- This plate closes a robot's connector box and carries every plug, the air inlet and the earth points.
- The box has a flat face of about 235 by 178 mm with an opening of 190 by 130. From its centre, ten M5 threads lie at (±104; -66, 0, 66) and (±35, ±72.5). A gasket goes between.
- Power connector: cut-out 86 by 35, four M4 screws at 103 by 32. Signal connector: cut-out 66 by 35, M4 at 83 by 32. Their levers are 57 wide and reach 22 beyond each end of the cut-out; fingers must get between them.
- Battery hatch: opening 47 by 83 under a lid of 64 by 102, four M4 screws at 53 by 92.
- Air union: thread M14 x 1.
- Six earth leads, each with an M5 screw of its own, inside the box.
- Indoors, splashes. 300 plates a year.

Everything here is a flat outline with holes, so I laser cut it from 5052 aluminium sheet and tap the threads. It is 224 by 160 mm with 10 mm corners, which takes in all ten screws and stays inside the box's edge.

The sheet is 6.35 mm thick. That lets every fitting screw straight into the plate without loose nuts inside the box: an M4 gets 1.6 diameters of thread, and the air union six turns. But these threads run right through into the box, as do the ten M5 threads in its face, and a dry thread lets splashes creep in. So the M4 screws, the union and the ten M5 screws that hold the plate go in with thread sealant, of a grade that lets them out again; the hatch's four screws get fresh sealant at each change of battery. The six earth screws go in without it, and the open outer ends of their threads are filled with sealant once they are tight.

The two connectors stand upright, side by side, 77 mm apart. With levers 57 wide, 20 mm stays free between them, about what a finger needs; at 67 mm apart it would be only 10. There is little room to spare on either side: the power connector's levers pass 3.5 mm beside the hatch's lid, and the signal connector's cut-out ends 1.5 mm inside the edge of the box's opening. The signal connector sits at mid-height, so that the plate's screw at (104, 0) lies midway between its two levers. The battery hatch takes the other side, with the air thread below it. The six earth threads form a row that runs up between the connectors' cut-outs at 17 mm pitch, so each lead keeps its own screw.

CAD program (build123d, mm):

```python
"""Connector plate."""

import math
from dataclasses import dataclass, replace
from build123d import *

J2_AHEAD, J2_HEIGHT = 200, 425
ARM_LENGTH = 780
J4_RISE = 160
THREADS = {3: (0.5, 2.5, 3.4, 5.5, 2.5), 4: (0.7, 3.3, 4.5, 7, 3), 5: (0.8, 4.2, 5.5, 8.5, 4), 6: (1, 5, 6.6, 10, 5), 8: (1.25, 6.8, 9, 13, 6), 10: (1.5, 8.5, 11, 16, 8), 12: (1.75, 10.2, 13.5, 18, 10)}
DRILL_POINT, JIG_POINT = 140, 118  # carbide drills on the machines, HSS drills in jigs
LOCK_WASHER = (5.1, 9.2, 1.2)  # DIN 127 B, pressed flat
BOX_SLOPE, BOX_MID = 25, (301, 86)  # the connector face leans so far, about this x, z
PLATE, PLATE_T = (112, 80), 6.35
SIZE_10B, SIZE_16B, SOCKET_CUT = 66, 86, 35  # lengths and width of the cut-outs for these bulkhead housings
SOCKET_BASE, SOCKET_HOLES = (27, 43, 4), (17, 32)  # length beyond the cut-out, width, thickness
SOCKETS = [((-1, -5), SIZE_16B), ((76, 0), SIZE_10B)]  # power, signal: upright and side by side, 20 between their levers for a finger
AIR_AT, AIR_THREAD = (-65, -55), (14, 1)
EARTH_ROW = [(29, 17 * k - 34) for k in range(6)]  # one point for each protective conductor
LID_AT = (-65, 11)
LID_T = 3.04
LID_WINDOW = (47, 83, 3)
LID_HOLES = (26.5, 46)
GASKET = 1
TOWER_X = 178
LUG_T = 1
ADD = Mode.ADD
CUT = Mode.SUBTRACT


def about_x(y=0, z=0):
    return Plane((0, y, z), x_dir=(0, 1, 0), z_dir=(1, 0, 0))


def about_z(x=0, y=0):
    return Plane((x, y, 0), x_dir=(1, 0, 0), z_dir=(0, 0, 1))


def polar(r, angle):
    return r * math.cos(math.radians(angle)), r * math.sin(math.radians(angle))


def mirrored(spots):
    """Each place in all four quadrants."""
    return [(su * u, sv * v) for u, v in spots for su in (1, -1) for sv in (1, -1)]


def oblong(u0, u1, v0, v1, r=0):
    return [(u0, v0, r), (u1, v0, r), (u1, v1, r), (u0, v1, r)]


def centred(length, width, r):
    return oblong(-length / 2, length / 2, -width / 2, width / 2, r)


def corners(points):
    """For each corner (u, v) or (u, v, radius): its arc's start, middle, end and radius (+ turns left). Arcs shrink to fit their sides."""
    at = [Vector(*p[:2]) for p in points]
    sides = [q - p for p, q in zip(at, at[1:] + at[:1])]
    halves = [math.radians((-sides[k - 1]).get_angle(sides[k])) / 2 for k in range(len(at))]
    runs = [(p[2] if len(p) > 2 else 0) / math.tan(half) for p, half in zip(points, halves)]
    fits = [min(1, 0.98 * side.length / max(a + b, 1e-9)) for side, a, b in zip(sides, runs, runs[1:] + runs[:1])]
    out = []
    for k, (p, half) in enumerate(zip(at, halves)):
        a, b, run = -sides[k - 1].normalized(), sides[k].normalized(), runs[k] * min(fits[k - 1], fits[k])
        r = run * math.tan(half) if run > 1e-6 else 0
        out.append((p + a * run, p + (a + b).normalized() * (r / math.sin(half) - r) if r else p, p + b * run, math.copysign(r, b.cross(a).Z)))
    return out


def outline(points, on=Plane.XY):
    """A closed sketch through corners (u, v) or (u, v, radius)."""
    arcs = corners(list(points))
    with BuildSketch(on) as sketch:
        with BuildLine():
            for (start, middle, end, r), following in zip(arcs, arcs[1:] + arcs[:1]):
                if r:
                    ThreePointArc(start, middle, end)
                if (following[0] - end).length > 1e-6:
                    Line(end, following[0])
        make_face()
    return sketch.sketch


def along_z(points, z0, z1, mode=ADD, on=Plane.XY):
    extrude(outline(points, on.offset(z0)), z1 - z0, dir=on.z_dir, mode=mode)


def turned(profile, on=Plane.XY, mode=ADD):
    """Revolves an outline of (radius, z) about the plane's normal."""
    revolve(outline(profile, Plane(on.origin, x_dir=on.x_dir, z_dir=-on.y_dir)), Axis(on.origin, on.z_dir), mode=mode)


@dataclass(frozen=True)
class Holes:
    """Holes into a face that looks outward: drilled, tapped (with a pitch) or reamed."""

    face: Plane
    spots: list
    d: float
    depth: float
    pitch: float = 0
    reamed: bool = False
    through: bool = False
    flat: bool = False
    point: float = DRILL_POINT
    run_out: float = 3  # pitches of drilled hole under a thread

    @property
    def drill(self):
        if self.pitch:
            return THREADS[self.d][1] if self.d in THREADS and THREADS[self.d][0] == self.pitch else self.d - self.pitch
        return self.d - 0.2 * self.reamed

    @property
    def drill_depth(self):
        return self.depth if self.through else self.depth + math.ceil(self.run_out * self.pitch) + 2 * self.reamed

    def cut(self):
        point = 0 if self.flat or self.through else self.drill / 2 / math.tan(math.radians(self.point / 2))
        full = self.drill_depth if self.reamed and self.point == JIG_POINT else self.depth  # a jig's reamer runs to the drill's point
        tail = [(self.drill / 2, -full), (self.drill / 2, -self.drill_depth)] if self.drill_depth > full else []
        with BuildPart() as hole:
            turned([(0, 0), (self.d / 2, 0), (self.d / 2, -full), *tail, (0, -self.drill_depth - point)])
        with Locations(*self.places()):
            add(hole.part, mode=CUT)

    def places(self, z=0):
        return [self.face.location * Pos(u, v, z) for u, v in self.spots]

    def seen_from(self, place):
        return replace(self, face=Plane(place.inverse() * self.face.location))

    def threads(self):
        return [{"male": False, "d": self.d, "pitch": self.pitch, "from": list(a.position), "to": list(b.position)} for a, b in zip(self.places(), self.places(-self.depth))]


def tapped(face, spots, d, depth, through=False):
    return Holes(face, spots, d, depth, THREADS[d][0], through=through)


@dataclass(frozen=True)
class Screws:
    """Socket cap screws across a joint. Its face looks toward the heads, which bear a grip above it, or on washers there."""

    face: Plane
    spots: list
    d: int
    length: float
    grip: float
    washer: tuple = (0, 0, 0)

    def places(self):
        return [place * Pos(0, 0, self.washer[2]) for place in self.washer_places()]

    def washer_places(self):
        return [self.face.location * Pos(u, v, self.grip) for u, v in self.spots]

    def clearance(self):
        return Holes(self.face.offset(self.grip), self.spots, THREADS[self.d][2], self.grip, through=True)

    def seats(self, depth):
        """Counterbores or spot faces under the heads."""
        return Holes(self.face.offset(self.grip + depth), self.spots, max(math.ceil(THREADS[self.d][3] + 1), self.washer[1] + 2), depth, flat=True)

    def tapped(self, through=0):
        return tapped(self.face, self.spots, self.d, through or math.ceil(self.length - self.grip - self.washer[2] + 1.5 * THREADS[self.d][0]), bool(through))

    def seen_from(self, place):
        return replace(self, face=Plane(place.inverse() * self.face.location))


def machine(features):
    for feature in features:
        feature.cut()


SHOULDER = Pos(-J2_AHEAD, 0, J2_HEIGHT)  # origin of the lower arm
ELBOW = SHOULDER * Pos(0, 0, ARM_LENGTH + J4_RISE)  # origin of the elbow housing and its cover, on the J4 axis
BOX_FACE = Plane((BOX_MID[0], 0, BOX_MID[1]), x_dir=(0, 1, 0), z_dir=(polar(1, BOX_SLOPE)[0], 0, polar(1, BOX_SLOPE)[1]))
PANEL = BOX_FACE.offset(GASKET).location  # inner face of the connector plate
LID_PLACE = PANEL * Pos(*LID_AT, PLATE_T + GASKET)
SOCKET_PLACES = [*[PANEL * Pos(*at, PLATE_T) * Rot(0, 0, 90) for at, _ in SOCKETS], ELBOW * about_x().offset(TOWER_X).location * Rot(0, 0, 90)]  # power, signal, wrist
PLATE_STUDS = [PANEL * Pos(spot) * Rot(180, 0, 0) * Rot(0, 0, -40) for spot in EARTH_ROW]  # the lug points along y


def socket_screws(place, length):
    return Screws(Plane(place), mirrored([((length + SOCKET_HOLES[0]) / 2, SOCKET_HOLES[1] / 2)]), 4, 10, SOCKET_BASE[2])


def earth_screw(place, length):
    """One lug under a spring washer, on bare metal."""
    return Screws(Plane(place), [(0, 0)], 5, length, LUG_T, LOCK_WASHER)


PANEL_SCREWS = Screws(BOX_FACE, [*[(u, v) for u in (-104, 104) for v in (-66, 0, 66)], *mirrored([(35, 72.5)])], 5, 16, PLATE_T + GASKET)
SOCKET_SCREWS = [socket_screws(place, length) for place, length in zip(SOCKET_PLACES, (*[length for _, length in SOCKETS], SIZE_10B))]
EARTH_SCREWS = [earth_screw(place, 8) for place in PLATE_STUDS]
LID_SCREWS = Screws(Plane(LID_PLACE).offset(-GASKET), mirrored([LID_HOLES]), 4, 10, LID_T + GASKET)
PLATE_TOP = about_z().offset(PLATE_T)
PLATE_OUTLINE = oblong(-PLATE[0], PLATE[0], -PLATE[1], PLATE[1], 10)
PLATE_WINDOWS = [[(u + du, v + dv, r) for du, dv, r in centred(*size)] for (u, v), size in (*[(at, (SOCKET_CUT, length, 2)) for at, length in SOCKETS], (LID_AT, LID_WINDOW))]
PLATE_BOLT_HOLES = Holes(PLATE_TOP, PANEL_SCREWS.spots, THREADS[PANEL_SCREWS.d][2], PLATE_T, through=True)
PLATE_HOLES = [  # open into the box: screws and union go in with thread sealant; the earth threads are filled from outside once their screws are tight
    *[screws.seen_from(PANEL).tapped(through=PLATE_T) for screws in (*SOCKET_SCREWS[:2], LID_SCREWS)],
    tapped(PLATE_TOP, EARTH_ROW, EARTH_SCREWS[0].d, PLATE_T, through=True),
    Holes(PLATE_TOP, [AIR_AT], AIR_THREAD[0], PLATE_T, AIR_THREAD[1], through=True),
]

with BuildPart() as plate:
    along_z(PLATE_OUTLINE, 0, PLATE_T)
    for window in PLATE_WINDOWS:
        along_z(window, 0, PLATE_T, CUT)
    machine([PLATE_BOLT_HOLES, *PLATE_HOLES])

result = plate.part
```
